- Datum: centre of the bumper's rounded end; y along the bumper, away from its middle; z up; mm.
- Job: closes one end of a drone's side bumper and carries it on two corner posts.
- Bumper: 10 mm carbon tube along y, bonded, ending at y = 5. Another joint's sleeve starts on it at y = -20.5; this part must end short of that.
- Posts: 6.35 across, at (34.0, -9.5) and (21.0, 1.5), tops at z -31. M3 bolts rise through them and end by z -26; the clamping force must not squeeze plastic.
- Lower limit: z -33, where a lug lies just beneath.
- Load: half of a 100 N sideways knock, 50 N along x at the datum.
- It strikes rock first, in the wet. The cage is unbolted for service.
- 80 a year.

This corner meets rock first, so it wants a round, tough end: a 20 mm ball in PA12. Sintering suits 80 pieces with a slanted arm between two bore directions.

The bumper's socket is 17 mm across, with a 10.3 mm bore that leaves 1 mm beyond the tube's end for epoxy. The tube sits 25 mm deep.

Below, a foot 10 mm high spans both posts. Each post enters a 6.6 mm pocket, 2 mm deep, which takes side load off the bolt. Above each pocket sits a metal insert that bears directly on the post, so the clamping force runs from metal to metal.

The arm between is 15 mm wide in the plane of the knock and 11 thick. At its root, 50 N x 25 mm / 412 mm³ gives about 3 MPa. The knock's whole moment, 50 x 33 N mm over posts 13 mm apart in x, puts about 127 N on a bolt.

CAD program (CadQuery, mm):

```python
"""Elbow left."""

from math import cos, radians, sin
import cadquery as cq

Y = cq.Vector(0, 1, 0)
Z = cq.Vector(0, 0, 1)
O = cq.Vector(0, 0, 0)
INSERT_D = 4
INSERT_HOLE = 6.5
LEAD_IN = 0.5
TUBE_BORE = 10.3
ARM_ANGLE = 40
POSTS = (312, 329)
POST_BORE = 6.6
POST_SEAT = 2
GUARD_TOP = 157
BUMPER_X, BUMPER_Z, ELBOW_Y, ELBOW_D, ELBOW_MOUTH, BUMPER_END = 273, 190, 210, 19, 190, 215


def polar(r, angle, z=0):
    return cq.Vector(r * cos(radians(angle)), r * sin(radians(angle)), z)


def bore(mouth, into, depth, d):
    """A bore with a lead-in at its mouth."""
    lead_in = cq.Solid.makeCone(d / 2 + LEAD_IN, d / 2, LEAD_IN, mouth, into)
    return cq.Workplane(obj=cq.Solid.makeCylinder(d / 2, depth, mouth, into)).union(lead_in)


def insert_hole(mouth, depth=INSERT_HOLE):
    return cq.Workplane("XY", origin=mouth).circle(INSERT_D / 2).extrude(depth)


def link(a, b, normal, width, start, end):
    """A bar with round ends from a to b, from start to end along normal."""
    plane = cq.Plane(origin=(a + b) * 0.5 + normal * start, xDir=b - a, normal=normal)
    return cq.Workplane(plane).slot2D((b - a).Length + width, width).extrude(end - start)


ELBOW_AT = cq.Vector(BUMPER_X, ELBOW_Y, BUMPER_Z)


def make_elbow_right():
    """A ball end on the bumper, on a slanted arm. The corner posts pilot it, and bear on its inserts. Origin: the ball's centre."""
    inner, outer = [polar(r, ARM_ANGLE, GUARD_TOP) - ELBOW_AT for r in POSTS]
    root = cq.Vector(outer.x + 3, 0, outer.z + 8)
    reach = ELBOW_Y - ELBOW_MOUTH

    arm = link(root, root.normalized() * 3, Y, 15, -5.5, 5.5).faces("|Y").edges().fillet(2.5)
    foot = link(inner, outer, Z, POST_BORE + 4, 0, 10)
    ball = (
        cq.Workplane("XY")
        .sphere((ELBOW_D + 1) / 2)
        .rotate((0, 0, 0), (0, 1, 0), 23)
        .rotate((0, 0, 0), (1, 0, 0), 17)
    )
    socket = (
        cq.Workplane("XZ")
        .circle((ELBOW_D - 2) / 2)
        .extrude(reach)
        .faces("<Y")
        .edges()
        .chamfer(0.8)
    )
    elbow = arm.union(foot).union(ball).union(socket)

    elbow = elbow.cut(bore(O - Y * reach, Y, BUMPER_END + 1 - ELBOW_MOUTH, TUBE_BORE))
    elbow = elbow.cut(cq.Workplane("XZ", origin=root * 0.68).circle(2).extrude(8, both=True))
    for post in (inner, outer):
        elbow = elbow.cut(bore(post, Z, POST_SEAT, POST_BORE))
        elbow = elbow.cut(insert_hole(post + Z * POST_SEAT))
    return elbow


result = make_elbow_right().mirror("YZ")
```
